- The frame of a robotic left hand; three a year. Datum: wrist face on the hand's axis, x across, z up.
- Four finger blocks, each 24.8 x 10 mm, sit at x = -46, -21, 4, 29 on edges at z = 74.8, 80.3, 76.8, 72.3. Each has two 2 mm screws, 10.2 mm either side.
- Finger servos (case 22.8 x 12.2 mm) pass through from the back, outputs 1.5 mm left of each block's centre and 5.3 mm below its edge of the palm. Upper ears screw to the blocks.
- A thumb servo hangs at x = -22, output down, ears at z = 34.5. A 3 mm pin below, on the same axis, needs a seat; the wrist has room for it, 7.6 x 10.3 mm with 3.5 mm corners, centred at x = -21.25 and 6.2 mm deep.
- The thumb's carrier sweeps a 12 mm radius about that axis, z = 3 to 23. Its 6.4 mm boss runs on the pin at z = 1 to 3, and comes in from the left.
- The wrist has a pocket 13.8 x 10.3 x 2 mm centred at x = -2.75, with two 2.9 mm screws from below, at x = -6 and 0.5.
- Worst bending at the wrist: about 1 N m, with all four fingers stalled open, each pressing 1.35 N some 0.18 m above it.

The palm is a plate full of windows with a narrow neck, different at every finger. At three a year I print it in PLA, lying on its front face. The layers then run up the neck, and bending does not pull them apart.

It is 10 mm thick, which takes the 6 mm pilots for the ear screws from the back. The finger servos' windows are open at the top, and the finger blocks close them.

The carrier and the wrist's pocket fix the neck. The carrier sweeps to x = -10, so the neck starts at -9.5, and it runs to 4 to fill the pocket. At 13.5 x 10 mm its section modulus is 225 mm³, and 1 N m gives 4.4 MPa, under a tenth of what PLA bears along its layers. Its end is a 2 mm tenon in the wrist's pocket.

A thin forked foot reaches out under the thumb, with a 6 mm deep seat for the pin. Between the corners of the index servo's window and the thumb servo's, about 2 mm of wall remains.

CAD program (CadQuery, mm):

```python
"""Palm, front toward -y. Here z counts from the table: the wrist face is at z = 178."""

import cadquery as cq

SIDE_PLAY = 0.3  # past the thumb servo and the carrier's boss
PILOT_2 = 1.6  # for 2 mm tapping screws
PILOT_29 = 2.3  # for 2.9 mm tapping screws
LEAD_IN, EDGE_BREAK = 0.4, 0.3
DRIVER_HOLE_D = 4.6  # passes the head of a 2 mm screw
BOARD_T = 3  # MDF
BOX_H = 50  # from the table
DISC_GAP = 3
DISC_Z = BOX_H + DISC_GAP
SERVO_L, SERVO_W = 22.8, 12.2
SERVO_EARS = 32.3
SERVO_EAR_PITCH = 27.8
SERVO_DOWN = 18.5
SERVO_AXIS = 6.1  # from the nearer end
SERVO_MID = SERVO_AXIS - SERVO_L / 2
SERVO_LEAD_Z = 4 - SERVO_DOWN
SERVO_EAR_HOLES = [SERVO_MID + side * SERVO_EAR_PITCH / 2 for side in (-1, 1)]
BAY_L, BAY_W = SERVO_L + 0.5, SERVO_W + 0.5
EAR_PILOT_DEPTH = 6
FOREARM_Z = DISC_Z + BOARD_T
FOREARM_H = 114
WRIST_Z = FOREARM_Z + FOREARM_H
COLLAR_H = 8
PALM_Z = WRIST_Z + COLLAR_H
PALM_T = 10
FINGER_PITCH = 25
FINGER_X = [-46 + k * FINGER_PITCH for k in range(4)]
KNUCKLE_Z = [265.8, 271.3, 267.8, 263.3]
KNUCKLE_RISE = 10  # over the foot of its block
BLOCK_FOOT_T = 3
BLOCK_SCREW_X = 10.2
BLOCK_PILOT_DEPTH = 8.5
BLOCK_SEAT = -KNUCKLE_RISE - BLOCK_FOOT_T  # from the knuckle
PALM_EDGE_Z = [z + BLOCK_SEAT for z in KNUCKLE_Z]
PALM_STEP_X = [*(x - FINGER_PITCH / 2 for x in FINGER_X), 42]
FINGER_SERVO_SHIFT, FINGER_SERVO_DROP = -1.5, 18.3  # its output from the knuckle
PALM_CORNER_R = 1
PALM_HEEL_Z, PALM_HEEL_R = 224, 8  # lower corner under the little finger
PALM_FLANK_Z, PALM_FLANK_R, PALM_KNEE, PALM_SPUR = 230, 4, (-51.5, 226), (-45.2, 204)
NECK_X, NECK_TOP_Z, NECK_R = (-9.5, 4), 211, 12
NECK_SCREWS_X, NECK_PILOT_DEPTH = (-6, 0.5), 10
TENON_H = 2
FOOT_T, FOOT_END_X, FOOT_R = 2, -36, 4
SWING_X, SWING_SERVO_Z = -22, 212.5
SWING_PIN_D, SWING_SEAT_H = 3, 6  # the pin locks in a seat under the foot; the carrier hangs on the horn, and turns and slides on the pin
SWING_SEAT_X, SWING_SEAT_R, SWING_BOSS_D = (-24.9, -17.6), 3.5, 6.4
SWING_PIN_Z = PALM_Z - SWING_SEAT_H
LEAD_NOTCH = (6, PALM_T, 7)


def rounded(*corners):
    """Outline through corners (x, y) or (x, y, radius), counter-clockwise."""
    points = [corner[:2] for corner in corners]
    outline = cq.Sketch().polygon([*points, points[0]])
    for x, y, radius in (corner for corner in corners if len(corner) == 3):
        outline = outline.reset().vertices(cq.selectors.NearestToPointSelector((x, y, 0))).fillet(radius)
    return outline.reset()


def servo_bay(depth):
    """The room for a servo's case below its ears, with a lead-in at its mouth."""
    lead_in = (
        cq.Workplane("XY", origin=(SERVO_MID, 0, -EDGE_BREAK))
        .rect(BAY_L, BAY_W)
        .workplane(offset=EDGE_BREAK)
        .rect(BAY_L + 2 * EDGE_BREAK, BAY_W + 2 * EDGE_BREAK)
        .loft(ruled=True)
    )
    return cq.Workplane("XY", origin=(SERVO_MID, 0, 0)).rect(BAY_L, BAY_W).extrude(-depth).union(lead_in)


FINGER_SERVOS = [
    cq.Location(cq.Plane((x + FINGER_SERVO_SHIFT, PALM_T / 2, z - FINGER_SERVO_DROP), (0, 0, 1), (0, 1, 0)))
    for x, z in zip(FINGER_X, KNUCKLE_Z)
]
SWING_SERVO = cq.Location(cq.Plane((SWING_X, 0, SWING_SERVO_Z), (1, 0, 0), (0, 0, -1)))
BLOCK_SCREWS = [
    cq.Location((x + side * BLOCK_SCREW_X, 0, z - KNUCKLE_RISE))
    for x, z in zip(FINGER_X, KNUCKLE_Z)
    for side in (-1, 1)
]


def ear_holes(servo):
    return [servo * cq.Location((x, 0, 0)) for x in SERVO_EAR_HOLES]


x0, x1, x2, x3, x4 = PALM_STEP_X
z1, z2, z3, z4 = PALM_EDGE_Z
foot_z, ear_x = PALM_Z + FOOT_T, SWING_X + SERVO_MID - SERVO_EARS / 2 - SIDE_PLAY
outline = rounded(
    (NECK_X[0], PALM_Z - TENON_H), (NECK_X[1], PALM_Z - TENON_H), (NECK_X[1], NECK_TOP_Z, NECK_R), (x4, PALM_HEEL_Z, PALM_HEEL_R), (x4, z4),
    (x3, z4), (x3, z3), (x2, z3), (x2, z2), (x1, z2), (x1, z1), (x0, z1), (x0, PALM_FLANK_Z, PALM_FLANK_R),
    (*PALM_KNEE, PALM_FLANK_R), PALM_SPUR, (ear_x, PALM_SPUR[1]), (ear_x, SWING_SERVO_Z), (NECK_X[0], SWING_SERVO_Z, PALM_CORNER_R),
)
palm = cq.Workplane("XZ").placeSketch(outline).extrude(PALM_T / 2, both=True)
palm = palm.faces("<Z").edges().chamfer(LEAD_IN)

# foot under the thumb, forked for the carrier's boss
fork_w = SWING_BOSS_D + 2 * SIDE_PLAY
fork = (
    cq.Workplane("XY", origin=((FOOT_END_X + SWING_X) / 2, 0, PALM_Z))
    .slot2D(SWING_X - FOOT_END_X + fork_w, fork_w)
    .extrude(FOOT_T)
)
foot = (
    cq.Workplane("XY", origin=(FOOT_END_X, 0, PALM_Z))
    .box(NECK_X[0] - FOOT_END_X, PALM_T, FOOT_T, centered=(False, True, False))
    .edges("|Z and <X")
    .fillet(FOOT_R)
    .cut(fork)
)
seat = (
    cq.Workplane("XY", origin=(sum(SWING_SEAT_X) / 2, 0, SWING_PIN_Z))
    .box(SWING_SEAT_X[1] - SWING_SEAT_X[0], PALM_T, SWING_SEAT_H, centered=(True, True, False))
    .edges("|Z")
    .fillet(SWING_SEAT_R)
    .faces("<Z")
    .edges()
    .chamfer(LEAD_IN)
)
palm = palm.union(foot).union(seat)

finger_bay = servo_bay(PALM_T).val()
for servo in FINGER_SERVOS:
    palm = palm.cut(cq.Workplane(obj=finger_bay.moved(servo)))

# notch for the swing servo's lead
notch = cq.Workplane("XY", origin=(SERVO_AXIS, 0, SERVO_LEAD_Z)).box(*LEAD_NOTCH, centered=(False, True, True))
for room in (servo_bay(SERVO_DOWN + SIDE_PLAY), notch):
    palm = palm.cut(cq.Workplane(obj=room.val().moved(SWING_SERVO)))

ear_pilot = cq.Workplane("XY").circle(PILOT_2 / 2).extrude(-EAR_PILOT_DEPTH).val()
for place in [*(ear_holes(servo)[0] for servo in FINGER_SERVOS), *ear_holes(SWING_SERVO)]:
    palm = palm.cut(cq.Workplane(obj=ear_pilot.moved(place)))

block_pilot = cq.Workplane("XY").circle(PILOT_2 / 2).extrude(-(BLOCK_FOOT_T + BLOCK_PILOT_DEPTH)).val()
for place in BLOCK_SCREWS:
    palm = palm.cut(cq.Workplane(obj=block_pilot.moved(place)))

palm = (
    palm.faces("<Z")
    .workplane(origin=(SWING_X, 0, SWING_PIN_Z))
    .cskHole(SWING_PIN_D, SWING_PIN_D + 2 * EDGE_BREAK, 90, depth=SWING_SEAT_H)
)
driver_hole = (
    cq.Workplane("XY", origin=(SWING_X + SERVO_EAR_HOLES[1], 0, foot_z))
    .circle(DRIVER_HOLE_D / 2)
    .extrude(-FOOT_T)
)
neck_pilots = (
    cq.Workplane("XY", origin=(0, 0, PALM_Z - TENON_H))
    .pushPoints([(x, 0) for x in NECK_SCREWS_X])
    .circle(PILOT_29 / 2)
    .extrude(NECK_PILOT_DEPTH)
)
result = palm.cut(driver_hole).cut(neck_pilots)
```
